Support and guard for a cable chain on the side of a telescopic boom, one on each side.

- Heights are from the boom tube's underside, distances from its flat side.
- The chain is 50 wide and 32 high. Its centreline runs 47 mm out, its lower run lies 13 mm up, and its bend rolls 300 mm lengthwise. The lines along the boom's side need a guard over about 1 m.
- Its fixed end takes two M5 screws, 18 mm apart across the chain and 40 mm behind the front end of the support. Slots in the chain's ends let it shift 1 mm either way across.
- Hose clips on the boom's side reach 20.4 mm out and begin 70 mm up.
- A grease nipple on each side of the collar stands 18 mm out, 7 mm behind the front end of the support. It is 90 mm up on one side of the boom and 70 mm up on the other.
- Spacers hold the support 16 mm off the tube, past 15 mm lugs and an 8 mm collar. M6 button-head screws through them go into the tube and must be reachable with a hex key.
- The lines need tying near the ends.
- Weather, grit and knocks; chain and lines weigh a few kilograms.
- 300 a year, preferably one part for both sides.

The chain needs a floor to lie on and a wall on each side, which is a U of folded sheet. It is 2 mm DC01, laser-cut, bent twice and zinc plated, 1,000 mm long.

Sixty millimetres between the walls leave 4 and 6 mm beside the chain. The floor's underside is 11 mm up. The inner wall is 54 mm high and ends 5 mm under the hose clips. The outer wall is 85 mm high and reaches 96 mm up as a guard.

Three M6 screws, 400 mm apart, hold the inner wall. Equal holes in the outer wall let the key through; the screws themselves are dropped in from above, before the chain, which would lie in the way. Their heads stand 3.3 mm into the 4 mm gap and leave only 0.7 mm, so the chain could rub on them. It must be set 1 mm outward in its slots, which leaves 1.7 mm. Cap heads, 6 mm high, would collide with it.

Chain screw holes and a 36 × 6 mm tie slot are cut at both ends, though each side uses one set of chain holes. The part is then alike end for end and fits either side.

At its full height the inner wall would bar the lower grease nipple: it ends 5 mm under the nipple's axis, and a 15 mm grease coupler needs 7.5 mm. The inner wall's top corners are therefore cut away at both ends, 20 mm long and 10 mm deep, which leaves 15 mm under the axis. An angled coupler then reaches the nipple from above, between the walls.

The model, in build123d:

```python
"""Chain channel."""

import math
from functools import cache
from build123d import *

CLEAR = {3: 3.2, 4: 4.5, 5: 5.5, 6: 6.6, 8: 9, 10: 11, 12: 13.5, 16: 17.5}  # ISO 273 medium, but fine for M3
CHANNEL_X, CHANNEL_Y, CHANNEL_Z, CHANNEL_T, CHANNEL_INNER = (130, 1130), (81, 145), (115, 200), 2, 54
CHANNEL_SCREWS, CHANNEL_SCREW_Z = (230, 630, 1030), 150
TIE_SLOT, TIE_SLOT_AT = (36, 6), (14, 146)  # for a cable tie, near each end of the channel's outer wall
COUPLER_CUT = (20, 10)  # length and depth cut off the inner wall's top corners, for the coupler on the collar's grease nipple
CHAIN_PITCH = 40
CHAIN_Y = 112
CHAIN_START = 1110
CHAIN_SCREWS = (-9, 9)
ALONG_Y = (90, 0, 0)


def polar(centre, radius, angle):
    return centre[0] + radius * math.cos(math.radians(angle)), centre[1] + radius * math.sin(math.radians(angle))


def heading(a, b):
    return math.degrees(math.atan2(b[1] - a[1], b[0] - a[0]))


def rounded(points, plane=Plane.XY):
    """A face through corners (x, y) or (x, y, radius)."""
    turns = []
    for before, corner, after in zip(points[-1:] + points[:-1], points, points[1:] + points[:1]):
        here, radius = Vector(*corner[:2]), corner[2] if len(corner) > 2 else 0
        u, v = (Vector(*before[:2]) - here).normalized(), (Vector(*after[:2]) - here).normalized()
        half = math.acos(max(u.dot(v), -1)) / 2
        leg = radius / math.tan(half)
        turns.append((here + u * leg, here + (u + v).normalized() * (radius / math.sin(half) - radius), here + v * leg) if radius else (here,))
    with BuildSketch() as sketch:
        with BuildLine():
            for turn, following in zip(turns, turns[1:] + turns[:1]):
                if len(turn) == 3:
                    ThreePointArc(*turn)
                if (following[0] - turn[-1]).length > 1e-6:
                    Line(turn[-1], following[0])
        make_face()
    face = sketch.face()
    return plane * (face if face.normal_at().Z > 0 else -face)


def folded(points, thickness, plane=Plane.XY):
    """The section of a bent sheet whose middle runs through corners (x, y, inside radius)."""
    left, right = [], []
    for k, point in enumerate(points):
        into, out = heading(points[max(k - 1, 0)], points[max(k, 1)]), heading(points[min(k, len(points) - 2)], points[min(k + 1, len(points) - 1)])
        turn = (out - into + 180) % 360 - 180
        reach, radius = thickness / 2 / math.cos(math.radians(turn / 2)), point[2] if len(point) > 2 else 0
        left.append((*polar(point, reach, into + turn / 2 + 90), radius and radius + thickness * (turn < 0)))
        right.append((*polar(point, reach, into + turn / 2 - 90), radius and radius + thickness * (turn > 0)))
    return rounded(right + left[::-1], plane)


def drill(points, diameter):
    """Through holes along z in the piece being built."""
    with Locations(*[tuple(p) for p in points]):
        Hole(diameter / 2)


def drill_wall(places, diameter, wall):
    """Holes through one wall, each centred on its place in the wall."""
    with Locations(*places):
        Cylinder(diameter / 2, 2 * wall + 2, mode=Mode.SUBTRACT)


@cache
def make_chain_channel():
    """Alike end for end, so that it serves both sides.

    x = 0 is its middle; the boom tube's flat side lies at y = 65 and its underside at z = 104.
    """
    t, half, middle = CHANNEL_T, (CHANNEL_X[1] - CHANNEL_X[0]) / 2, sum(CHANNEL_X) / 2
    inner, outer, floor = CHANNEL_Y[0] + t / 2, CHANNEL_Y[1] - t / 2, CHANNEL_Z[0] + t / 2
    with BuildPart() as channel:
        extrude(folded([(inner, CHANNEL_Z[0] + CHANNEL_INNER), (inner, floor, t), (outer, floor, t), (outer, CHANNEL_Z[1])], t, Plane.YZ), half, both=True)
        drill_wall([Location((x - middle, inner, CHANNEL_SCREW_Z), ALONG_Y) for x in CHANNEL_SCREWS], CLEAR[6], t)
        drill_wall([Location((x - middle, outer, CHANNEL_SCREW_Z), ALONG_Y) for x in CHANNEL_SCREWS], CLEAR[6], t)  # for the key
        with BuildSketch(Plane.XZ.offset(-outer)), Locations(*[(end * (half - TIE_SLOT_AT[0]), TIE_SLOT_AT[1]) for end in (-1, 1)]):
            SlotOverall(*TIE_SLOT, rotation=90)
        extrude(amount=t, both=True, mode=Mode.SUBTRACT)
        with Locations(*[(end * half, inner, CHANNEL_Z[0] + CHANNEL_INNER) for end in (-1, 1)]):
            Box(2 * COUPLER_CUT[0], 2 * t, 2 * COUPLER_CUT[1], mode=Mode.SUBTRACT)
        drill([(end * (CHAIN_START - CHAIN_PITCH / 2 - middle), CHAIN_Y + y) for end in (-1, 1) for y in CHAIN_SCREWS], CLEAR[5])
    return channel.part


result = make_chain_channel()
```
